Landing foot and wall bumper in one, twelve to an aircraft, 3,600 a year. It fits on the edge of the lower cage plate and must stay on without glue.

Datum: the axis of a post, at the plate's underside; x outward. The plate is 2 mm thick there and runs from x = -3.5 to 3.5. The 5 mm post rises from its top face. Below is an M3 button head, 5.7 mm across, which a key must reach with the foot on.

The floor is 12 mm down. The upper plate's edge is at x = 5, some 34 mm up, and an upright wall should touch the foot first. A propeller sweeps to x = -11, from 10 mm up. One foot may take 280 N in a bad landing. Our printers cannot run soft plastics.

It has to give under a knock and grip by its own spring, so it is TPU. At 3,600 a year a small injection mould pays, and soft plastic cannot be printed here.

A throat 1.8 mm high pinches the 2 mm plate by 0.2 mm. It is open toward the propeller, with a flared lead-in, so the foot pushes on from outside. The post then passes through a 4.8 mm bore, again 0.2 mm tight, and locks the foot in place. A 6.2 mm bore from below clears the screw head and lets the key in.

The toe sits about 8.5 mm outside the post and swells to 14 mm, which is 9 mm beyond the upper plate. A wall square to the foot would need less. But the feet stand up to 52° apart on a 75 mm radius about the propeller's axis, and the upper plate's edge is at 80 mm. With a swell at 12.5 mm, a wall midway between two feet would meet the plate about 1 mm before the toes. At 14 mm the toes reach 83.5 cos 26° + 5.3 = 80.3 mm there, and touch first by 0.3 mm. The toe narrows to a small tip at the floor, so it yields softly at first. The back is cut flat at 4.2 mm, well clear of the blades. A worn foot comes off only once the post is unscrewed. Its behaviour at 280 N is to be tested.

The part in FreeCAD (millimetres):

```python
"""Bumper foot."""

import FreeCAD as App
import Part
from FreeCAD import Vector

FOOT_HEIGHT = 12
LOWER_T = 2
POST_D = 5
BUMPER_ROWS = [(-4, -1, 8.5, 8), (-2, -1, 10.3, 8.6), (0, -1, 10.6, 8.4), (2.8, -1, 9.6, 7.2), (5.2, -0.5, 7.3, 5.6), (7, 0, 4.6, 4)]
TOE_ROWS = [(-FOOT_HEIGHT, 8.3, 1.5, 1.1), (-10, 8.7, 2.9, 1.8), (-7, 8.8, 4.3, 2.7), (-3, 8.5, 5.5, 4.1), (1, 7.9, 5.2, 4.3), (4.2, 6.1, 4.2, 3.3), (6.5, 4.3, 2.4, 2)]  # far enough out to meet a wall midway between two feet before the upper plate does
FOOT_BACK, FOOT_THROAT, FOOT_GRIP, HEAD_BORE = 4.2, 3.8, 0.2, 6.2  # FOOT_THROAT is the x where the throat ends; its height and the post's bore are FOOT_GRIP under the plate and the post

low, high = FOOT_GRIP / 2, LOWER_T - FOOT_GRIP / 2

lofts = []
for rows in (BUMPER_ROWS, TOE_ROWS):
    wires = [Part.Wire(Part.Ellipse(Vector(x, 0, z), length, width).toShape()) for z, x, length, width in rows]
    lofts.append(Part.makeLoft(wires, True, False, False, 8))
foot = lofts[0].fuse(lofts[1])
foot = foot.cut(Part.makeBox(20, 40, 40, Vector(-FOOT_BACK - 20, -20, -20)))

# the throat that pinches the plate, with a lead-in
points = [(FOOT_THROAT, low), (FOOT_THROAT, high), (0.5 - FOOT_BACK, high), (-0.5 - FOOT_BACK, high + 0.8), (-0.5 - FOOT_BACK, low - 0.8), (0.5 - FOOT_BACK, low)]
profile = Part.makePolygon([Vector(x, -FOOT_HEIGHT, z) for x, z in points + points[:1]])
throat = Part.Face(profile).extrude(Vector(0, 2 * FOOT_HEIGHT, 0))
foot = foot.cut(throat)

middle = Vector(0, 0, LOWER_T / 2)
foot = foot.cut(Part.makeCylinder((POST_D - FOOT_GRIP) / 2, FOOT_HEIGHT, middle))
foot = foot.cut(Part.makeCylinder(HEAD_BORE / 2, FOOT_HEIGHT, middle - Vector(0, 0, FOOT_HEIGHT)))

result = foot
Part.show(result)
```
